This bar is the fixed track of a roller slide. The moving table hangs on two rows of rollers, one along each side of it. Datum: rear end, middle, underside.

- Rollers: 2 mm diameter, 1.9 long, alternately crossed at ±45°, axes at y ±6.9, z 4. They roll between x 3.6 and 70.4.
- The cages' webs run at y 6.6 to 7.2 on both sides and reach from z 1.7 to 6.3.
- Load: up to 100 N across one roller.
- The aluminium seat is milled 13.06 wide, about 13.03 once anodised, with flanks 1 high and a shoulder at the rear end. Four M3 screws come from below at x 5, 26, 47 and 68.
- M3 cap screws for the machine plate must pass down at x 14 and 60.
- An end plate that keeps the rollers in is held at each end by two M2 x 5 screws at y ±3.3, z 4.
- The table's ceiling is at z 7.1.
- 6,000 a year.

A 100 N roller touches its track on a line only 0.73 mm long, which gives about 2,200 MPa. That calls for hardened steel: O1, milled soft from bar, hardened to 60 HRC, then ground on seat, sides and raceways.

The bar is 13 x 6.5 x 74 mm. The width fills the anodised seat with about 0.03 mm of play and leaves 0.1 mm to the cages' webs. The height stays 0.6 mm under the table's ceiling.

Each raceway is a 90° vee with a round relief at its root, where the grinding wheel runs out. Cones at the ends lead the rollers in.

The M3 threads go right through, so they need no blind tapping. The two holes for machine screws are counterbored 3.2 mm deep, which sinks the heads below the top.

The M2 holes fit between the M3 threads and the raceways' roots, with at least 0.8 mm of steel on either side.

The part in build123d (millimetres):

```python
"""Guide."""

import math
from build123d import *

FRONT = (1, 0, 0)
REAR = (-1, 0, 0)
UP = (0, 0, 1)
DOWN = (0, 0, -1)
SIDES = (-1, 1)
PITCH = {2: 0.4, 2.5: 0.45, 3: 0.5, 4: 0.7, 5: 0.8, 6: 1}
CLEARANCE = {2: 2.2, 2.5: 2.9, 3: 3.4}
COUNTERBORE = {2.5: (5, 1.5), 3: (6, 3.2)}  # M2.5 for ISO 7380 button heads, M3 for ISO 4762 cap heads
LEAD_IN, DRILL_POINT, SPARE_PITCHES = 0.3, 140, 2
MOUTH = 0.2  # countersink of a tapped hole
REGISTER_Z = 12.5
BASE_XS = (20, 43, 66, 89)
GUIDE_SCREW_XS = (34, 55, 76, 97)
DECK_Z = 19
GUIDE_X = 29
GUIDE_L = 74
GUIDE_W = 13
GUIDE_H = DECK_Z - REGISTER_Z
TRACK_GAP = 0.8  # room for the thinnest cage web that fills in the mould
ROLLER_D = 2
ROLLER_Z = 16.5
ROLLER_Y = (GUIDE_W + TRACK_GAP) / 2
VEE_RELIEF_D, VEE_RELIEF = 1, 1.45  # round run-out for the grinding wheel, and its root from the rollers' axis
VEE_MOUTH_D = ROLLER_D + 2 * LEAD_IN  # lead-in at both ends of each raceway
GUIDE_BOLT_XS = (BASE_XS[1], BASE_XS[3])  # M3 mounting screws may pass down here
GUIDE_STOPPER_Y = 3.3
STOPPER_THREAD_L = 4.2
GUIDE_HOLES = [(x - GUIDE_X, 0, 0) for x in GUIDE_SCREW_XS]
GUIDE_BOLT_HOLES = [(x - GUIDE_X, 0, GUIDE_H) for x in GUIDE_BOLT_XS]
GUIDE_END_HOLES = {way: [(x, s * GUIDE_STOPPER_Y, ROLLER_Z - REGISTER_Z) for s in SIDES] for way, x in ((REAR, 0), (FRONT, GUIDE_L))}
GUIDE_VEE_ENDS = {way: [(points[0][0], s * ROLLER_Y, points[0][2]) for s in SIDES] for way, points in GUIDE_END_HOLES.items()}
HANGING = (Align.CENTER, Align.CENTER, Align.MAX)


def tan(degrees):
    return math.tan(math.radians(degrees))


def facing(way, point):
    """A place whose z axis points that way."""
    return Plane(point, x_dir=(0, 1, 0) if way[0] else (1, 0, 0), z_dir=way).location


def on(way, points):
    return Locations(*[facing(way, p) for p in points])


def polygon(points, plane=Plane.XZ):
    """A face through the points; on the XZ plane they are (radius, height) of a turned piece."""
    return Face(Wire.make_polygon([plane.from_local_coords(p) for p in points]))


def drilled(d, depth):
    """Cuts a blind hole that ends in the drill's point."""
    outline = [(0, 0), (d / 2, 0), (d / 2, -depth), (0, -depth - d / 2 / tan(DRILL_POINT / 2))]
    add(Solid.revolve(polygon(outline), 360, Axis.Z), mode=Mode.SUBTRACT)


def countersunk(d, edge=MOUTH):
    Cone(d / 2 - edge, d / 2 + edge, 2 * edge, align=HANGING, mode=Mode.SUBTRACT)


def tapped(size, length, blind=True):
    """Cuts a tapped hole with its countersink and, if blind, the tap drill's overrun."""
    Cylinder(size / 2, length, align=HANGING, mode=Mode.SUBTRACT)
    countersunk(size)
    if blind:
        drilled(size - PITCH[size], length + SPARE_PITCHES * PITCH[size])


def counterbored(size, length, depth=None):
    d, usual = COUNTERBORE[size]
    Cylinder(CLEARANCE[size] / 2, length, align=HANGING, mode=Mode.SUBTRACT)
    Cylinder(d / 2, depth or usual, align=HANGING, mode=Mode.SUBTRACT)


def raceway():
    """Cuts the square track and its grinding relief from a section."""
    Rectangle(ROLLER_D, ROLLER_D, rotation=45, mode=Mode.SUBTRACT)
    SlotOverall(2 * VEE_RELIEF, VEE_RELIEF_D, mode=Mode.SUBTRACT)


def raceway_mouths(ends):
    for way, points in ends.items():
        with on(way, points):
            Cone(0, VEE_MOUTH_D / 2, VEE_MOUTH_D / 2, align=HANGING, mode=Mode.SUBTRACT)


with BuildPart() as guide:
    with BuildSketch(Plane.YZ) as section:
        Rectangle(GUIDE_W, GUIDE_H, align=(Align.CENTER, Align.MIN))
        chamfer(section.vertices(), MOUTH)
        with Locations(*[(s * ROLLER_Y, ROLLER_Z - REGISTER_Z) for s in SIDES]):
            raceway()
    extrude(amount=GUIDE_L)
    raceway_mouths(GUIDE_VEE_ENDS)
    with on(DOWN, GUIDE_HOLES):
        tapped(3, GUIDE_H, blind=False)
    with on(UP, GUIDE_BOLT_HOLES):
        counterbored(3, GUIDE_H)
    for way, points in GUIDE_END_HOLES.items():
        with on(way, points):
            tapped(2, STOPPER_THREAD_L)

result = guide.part
```
